Design the guide for a copper-graphite brush that takes 200 A from a slip ring, 80 mm across and turning at 0.5 rpm at most, either way. A turntable has four, so 240 a year.

Distances run out from the ring's axis; heights run down from the flat underside of a copper plate, to which the current must pass.

- Plate: two 6.6 mm holes, 72.5 out and 19 to either side of the brush's centreline.
- Brush: 25 wide, 40 high, 40 long when new, with its top at the plate. It wears by 15 mm and is changed from outside.
- Its copper lead, 8 mm thick, leaves the underside 70 out and moves in to 55 with wear. It ends in an M6 lug, 14 wide, to be fixed to your part.
- A spring pushes from behind with 1.05 N/mm x 36 mm = 38 N. It rests on a cap whose inner face is 110 out; the cap has two holes for M5, 38 apart, 20 down.

Some grinding dust gets in.

Brass carries the current from lead to plate, does not rust onto the brush, and mills and taps easily. At 240 a year each holder is milled from a block of 65 x 50 x 46 mm.

It is a channel open at the top, because the copper plate above closes it. The cutter reaches the whole guide from one side. The channel is 25.2 wide and 40.2 deep: 0.2 mm of play lets the brush follow the ring but hardly tilt when the table reverses.

The holder starts 45 mm from the axis, 5 clear of the ring. A new brush is guided over 35 mm and one worn by 15 still over 20.

A 10 mm slot in the floor lets the lead travel inward with wear. It is open at the outer end, so brush and lead go in together.

The side walls are 12.4 mm thick, which gives room for the M6 threads to the plate, the M5 threads for the cap and, from below, an M6 thread for the lead's lug.

CAD program (build123d, mm):

```python
"""Brush holder. A channel that hangs under the bus plate, which closes it."""

from build123d import *

BRUSH_W = 25
BRUSH_H = 40
HOLDER_FROM = 45
HOLDER_TO = 110
HOLDER_W = 50
HOLDER_H = 46
HOLDER_SCREWS = 38
HOLDER_SCREW_X = 72.5
LEAD_SCREW_X = 85
HOLDER_THREAD = 16
BRUSH_PLAY = 0.2
CAP_THREAD = 13
LEAD_X = 70
LEAD_SLOT = 10
LEAD_THREAD = 12
BRUSH_WEAR = 15
PITCH = {3: 0.5, 4: 0.7, 5: 0.8, 6: 1, 8: 1.25, 10: 1.5, 12: 1.75, 16: 2}
X = Vector(1, 0, 0)
Z = Vector(0, 0, 1)
ORIGIN = (0, 0, 0)
ADD = Mode.ADD
CUT = Mode.SUBTRACT
STANDING = (Align.CENTER, Align.CENTER, Align.MIN)


def at(point, along=Z, x=None):
    """A place whose z axis points along the given way."""
    return Location(Plane(origin=point, z_dir=along, x_dir=x))


def both(size):
    return (-size / 2, size / 2)


def outline(points, plane=Plane.XY, radius=0):
    with BuildSketch(plane) as sketch:
        Polygon(*[p[:2] for p in points], align=None)
        if radius:
            fillet(sketch.vertices(), radius)
    return sketch.sketch


def slab(points, thickness, plane=Plane.XY, radius=0, mode=ADD):
    extrude(outline(points, plane, radius), thickness, dir=plane.z_dir, mode=mode)


def block(xs, ys, zs, radius=0, mode=ADD):
    """A box between limits, with its upright edges rounded."""
    slab([(xs[0], ys[0]), (xs[1], ys[0]), (xs[1], ys[1]), (xs[0], ys[1])], zs[1] - zs[0], Plane.XY.offset(zs[0]), radius, mode)


def rod(diameter, length, places=(ORIGIN,), along=Z, mode=ADD):
    with Locations(*[at(p, along) for p in places]):
        Cylinder(diameter / 2, length, align=STANDING, mode=mode)


def drill(diameter, depth, places=(ORIGIN,), along=Z):
    rod(diameter, depth, places, along, CUT)


def tap(size, depth, places, along):
    """Blind tapped holes, drilled three pitches deeper than their thread."""
    core, bottom = (size - PITCH[size]) / 2, depth + 3 * PITCH[size]
    section = outline([(0, 0), (size / 2, 0), (size / 2, depth), (core, depth), (core, bottom), (0, bottom + 0.6 * core)], Plane.XZ)
    add([at(p, along) * Solid.revolve(section.face(), 360, Axis.Z) for p in places], mode=CUT)


HOLDER_HOLES = [(HOLDER_SCREW_X, y, 0) for y in both(HOLDER_SCREWS)]
LEAD_SCREW = (LEAD_SCREW_X, HOLDER_SCREWS / 2, -HOLDER_H)

with BuildPart() as holder:
    block((HOLDER_FROM, HOLDER_TO), both(HOLDER_W), (-HOLDER_H, 0))
    block((HOLDER_FROM, HOLDER_TO), both(BRUSH_W + BRUSH_PLAY), (-BRUSH_H - BRUSH_PLAY, 0), mode=CUT)
    block((LEAD_X - BRUSH_WEAR, HOLDER_TO), both(LEAD_SLOT), (-HOLDER_H, 0), mode=CUT)
    drill(LEAD_SLOT, HOLDER_H, [(LEAD_X - BRUSH_WEAR, 0, 0)], -Z)
    tap(6, HOLDER_THREAD, HOLDER_HOLES, -Z)
    tap(6, LEAD_THREAD, [LEAD_SCREW], Z)
    tap(5, CAP_THREAD, [(HOLDER_TO, y, -BRUSH_H / 2) for y in both(HOLDER_SCREWS)], -X)

result = holder.part
```
